The crawler is lowered on a folding bail bent from 8 mm cold-drawn 316 stainless rod, 500 MPa yield. Design the end that joins each leg to its pivot.

The pivot is a bronze bush, 9.9 mm outside, with 9.8 mm between its 17 mm flange and a boss on the lamp housing. The boss is 18 mm wide and stands 2 mm proud of the housing's flank; from 8 to 12 mm above the pivot's centre it slopes down to the flank. The bent and welded bail scatters by up to 1.4 mm in width, and must still swing freely. The rod's end lies 18 mm from the pivot's centre, on the leg's line.

In the lifting position the bail leans 61° from the horizontal. There your part rests on a fixed 8 mm pin, 26.5 mm along the leg, with its centre 10 mm beside the leg's line. The hook pulls straight up with 91 N a leg, 231 mm from the pivot, so the pin pushes back with about 380 N.

The rod bends most where it leaves your part, and heat there would soften it. Sewage and wet storage; 100 a year.

Heat must stay away from the place where the rod bends most, so I don't weld round the socket's mouth. The rod enters an 8.2 mm hole 18 mm deep, and plug welds through a 5 mm cross hole hold its tip, 14.5 mm inside the mouth.

316 matches the rod for welding and resists sewage. The eye is milled from flat bar, then reamed and drilled.

The ring is 19 mm across with a 10 mm hole, and 8 mm thick. On a 9.8 mm bush that leaves 1.8 mm of end play, more than the bail's scatter.

From 16 mm outward the shank is 12 mm square, which leaves 1.9 mm round the rod. Its flank lies 6 mm from the leg's line, just where the 8 mm pin touches. Bending there is 44 N × 204 mm = 9 N m. Even without the rod's help the hollow square sees only 36 MPa, and about 45 MPa at the cross hole. Fillets of 5 mm join ring and shank.

The boss's slope sets where the square starts, as the shank stands 2 mm proud of the ring. A square from 14 mm passes over the edge of the slope, 9 mm to the side and 10.7 mm up, where the boss is 0.6 mm high. With the ring against the boss, it catches there by 0.6 mm as the bail swings up. From 16 mm it crosses that edge 13.2 mm up, beyond the slope's foot at 12 mm, so the bail can use all its end play; at the end of it the shank lies flush on the flat flank and slides. The point of the rod's hole reaches in to 16.5 mm, still inside the square.

The model, in build123d:

```python
"""Bail eye."""

import math
from build123d import *

BAIL_D = 8
BAIL_START = 18
EYE_D, EYE_T, EYE_L, EYE_W, EYE_NECK = 19, 8, 36, 12, 16  # the square starts at the neck, beyond the slope of the housing's boss
X, Y, Z = Vector(1, 0, 0), Vector(0, 1, 0), Vector(0, 0, 1)


def across(axis, at):
    """The sketch plane across an axis; its coordinates are the other two, in the order x, y, z."""
    return Plane(axis * at, x_dir=Y if axis == X else X, z_dir=-Y if axis == Y else axis)


def facing(at, out, x=None):
    """A place whose z points along out."""
    x = x or (Y if abs(out.X) > 0.9 else X)
    return Plane(Vector(at), x_dir=x - out * x.dot(out), z_dir=out).location


def outline(corners):
    """A polygon from (u, v) or (u, v, radius)."""
    if sum(a[0] * b[1] - a[1] * b[0] for a, b in zip(corners, corners[1:] + corners[:1])) < 0:
        corners = corners[::-1]
    with BuildSketch() as sketch:
        Polygon(*[c[:2] for c in corners], align=None)
        for u, v, r in (c for c in corners if len(c) == 3):
            fillet(sketch.vertices().sort_by_distance((u, v, 0))[0], r)
    return sketch.sketch


def pad(sketch, axis, start, end, mode=Mode.ADD, place=Location()):
    extrude(place * (across(axis, start) * sketch), amount=(start - end) if axis == Y else (end - start), mode=mode)


def drill(points, way, d, depth, point=False):
    top = (Align.CENTER, Align.CENTER, Align.MIN)
    with Locations(*[facing(p, way) for p in points]):
        Cylinder(d / 2, depth, align=top, mode=Mode.SUBTRACT)
        if point:
            with Locations((0, 0, depth)):
                Cone(d / 2, 0, d / 2 * math.tan(math.radians(20)), align=top, mode=Mode.SUBTRACT)


with BuildPart() as eye:
    with BuildSketch() as sketch:
        Circle(EYE_D / 2)
        Rectangle(EYE_L, EYE_W, align=(Align.MIN, Align.CENTER))
        fillet([v for v in sketch.vertices() if 0 < v.X < EYE_D / 2], 5)
        fillet(sketch.vertices().group_by(Axis.X)[-1], 1)
    extrude(amount=EYE_T / 2, both=True)
    pad(outline([(EYE_NECK, -EYE_W / 2), (EYE_L, -EYE_W / 2, 1), (EYE_L, EYE_W / 2, 1), (EYE_NECK, EYE_W / 2)]), Z, -EYE_W / 2, EYE_W / 2)
    drill([Z * (EYE_T / 2)], -Z, 10, EYE_T)
    drill([X * EYE_L], -X, BAIL_D + 0.2, EYE_L - BAIL_START, point=True)
    drill([(BAIL_START + 3.5, -EYE_W / 2, 0)], Y, 5, EYE_W)  # two plug welds at the rod's tip, which leave it hard where it bends most

result = eye.part
```
